The boom of a posable excavator model is held by a friction cylinder. This is its sliding rod.

Distances are from the centre of the barrel's 2 mm base pin.

- The barrel's bore is 3.2 mm, open at the base, up to a step at 25 mm. Beyond it the bore is 2.1 mm.
- Two rubber rings, 1.8 mm bore and 1 mm cord, sit in a 3.6 mm seat and should be squeezed by about a fifth.
- The end eye turns on a 2 mm pin, 56.7 mm away when closed and 79.7 mm when open. It is tapped M2 × 0.4 through its wall.
- The rod itself stops the travel, at the base pin and at the step.
- It goes in from the base, and must be held from there while the eye is screwed on.
- Load: 83 N pull at the open stop.
- 25 a year, indoors.

A 1 mm cord squeezed by a fifth fills 0.8 mm, and a 3.6 mm seat less twice that leaves a 2 mm rod. That is a stock size of stainless wire, already smooth enough for rubber and free of rust, so it needs no turning and no paint.

The length follows from the closed position. Of 56.7 mm between pins, 1 mm is the base pin's radius, and the tip stops 1.1 mm short of the eye's centre to clear its pin. That leaves 54.6 mm.

A head of 3 mm diameter and 1 mm length is upset on the inner end. It slides in the 3.2 mm bore, meets the pin when closed and the step after 23 mm of travel. Its rim bears on 3.6 mm², so 83 N gives 23 MPa on the barrel.

The other end has 2 mm of M2 thread, stressed to about 40 MPa. A slot 0.5 mm wide and half the head deep takes a watchmaker's screwdriver through the open base.

The model, in CadQuery:

```python
"""Boom rod. A screwdriver holds it by the slot in its head, through the barrel's open base, while the eye is screwed on.
X points from the base pin to the eye, and its zero is the threaded tip, 55.6 mm from the base pin's centre when closed."""

from math import cos, hypot, radians, sin
import cadquery as cq

PIN = 2
FOOT, NOSE = (-8.5, 56), (-20, 42.5)  # the boom's pivot and the barrel's base pin
BOOM_ROD = (62, -19.5)  # boom
LARGE = dict(rod=2, head=3, head_h=1, slot=0.5)
ROD_END = 1.1
BOOM_ANGLE = 105.4


def spot(place, angle, point):
    """A point of a part that stands at place, turned by angle in the plane of the arm."""
    a = radians(angle)
    return (place[0] + point[0] * cos(a) - point[1] * sin(a),
            place[1] + point[0] * sin(a) + point[1] * cos(a))


end = spot(FOOT, BOOM_ANGLE, BOOM_ROD)
span = hypot(end[0] - NOSE[0], end[1] - NOSE[1])
closes = 23
rod_length = span - closes - PIN / 2 - ROD_END
slot_depth = LARGE["head_h"] / 2

rod = cq.Workplane("YZ", origin=(-rod_length, 0, 0)).circle(LARGE["rod"] / 2).extrude(rod_length)
head = cq.Workplane("YZ", origin=(-rod_length, 0, 0)).circle(LARGE["head"] / 2).extrude(LARGE["head_h"])
slot = cq.Workplane("XY", origin=(-rod_length, 0, 0)).box(2 * slot_depth, LARGE["slot"], LARGE["head"])

result = rod.union(head).cut(slot)
```
